In a tube mixer, a removable rack stands in a metal tray that circles at 1.8 mm radius, up to 2,500 rpm. Please design the cushion between the two. It locates the rack and carries it round with the tray.

Datum is the tray's floor, at its centre. The tray measures 292 × 205 mm inside, with corners of 1.5 mm radius, and its rim stands 26.5 mm above the floor. The rack is 272 × 182 mm, with upright corners of 3 mm radius, and its underside belongs at 16.5 mm. It should drop in easily, sit without rattling and lift out by hand.

From above, the lid presses with 45 N. Sideways, every kilogram in the rack pulls with 123 N, and there may be 4 kg of ware. Tubes can leak, so staff take the cushion out to wash it, and wipe it with 70% ethanol. 2,000 a year.

The pad must grip both tray and rack, yet come apart from each by hand, which foam does without any fasteners. It is milled from slab, so it needs no mould. The slab is closed-cell polyethylene foam, which doesn't soak up leaks and stands washing and 70% ethanol.

Outside it is 292.6 × 205.6 mm, 0.3 mm a side more than the tray. That squeeze holds it, and it still pulls out for washing. Its 26.5 mm thickness brings it level with the rim.

The rack stands in a nest 10 mm deep, over 16.5 mm of foam. The nest is cut with 0.5 mm of play along each side. In the tray, the squeeze pushes its walls in by almost 0.3 mm, which leaves about 0.2 mm. The rack still goes in easily, as foam yields, and a 2 mm chamfer guides it. The nest's corners have a radius of 6.5 mm against the rack's 3 mm, so in the tray each nips the rack by about 1.1 mm and stops it rattling. A cutter can also mill that radius.

Four kilograms pull with 4 × 123 = 492 N. Without friction, a short wall takes 492 / (170 × 8) = 0.36 N/mm². That is a lot for foam, and how far it gives is to be tested. Packing foam of 30 to 45 kg/m³ is crushed by half at less than 0.2 N/mm², so the test should start with a dense grade, of 100 kg/m³ or more.

The model, in CadQuery:

```python
"""Lower pad."""

import cadquery as cq

TRAY_L = 295
TRAY_W = 208
TRAY_H = 29.5
TRAY_T = 1.5
TRAY_R = 1.5
FLOOR_T = 3
PAD_T = TRAY_H - FLOOR_T
NEST_DEEP, NEST_PLAY, NEST_LEAD, NEST_R, PAD_GRIP = 10, 0.5, 2, 6.5, 0.6
RACK_L = 272
RACK_W = 182
PAD_L, PAD_W = TRAY_L - 2 * TRAY_T + PAD_GRIP, TRAY_W - 2 * TRAY_T + PAD_GRIP
NEST_L, NEST_W = RACK_L + 2 * NEST_PLAY, RACK_W + 2 * NEST_PLAY

nest = (
    cq.Workplane("XY", origin=(0, 0, PAD_T))
    .rect(NEST_L, NEST_W)
    .extrude(-NEST_DEEP)
    .edges("|Z")
    .fillet(NEST_R)
)

nest_rim = cq.selectors.BoxSelector(
    (-NEST_L / 2 - 1, -NEST_W / 2 - 1, PAD_T - 1),
    (NEST_L / 2 + 1, NEST_W / 2 + 1, PAD_T + 1),
    boundingbox=True,
)

pad = (
    cq.Workplane("XY")
    .rect(PAD_L, PAD_W)
    .extrude(PAD_T)
    .edges("|Z")
    .fillet(TRAY_R)
    .cut(nest)
    .faces(">Z")
    .edges(nest_rim)
    .chamfer(NEST_LEAD)
)

result = pad
```
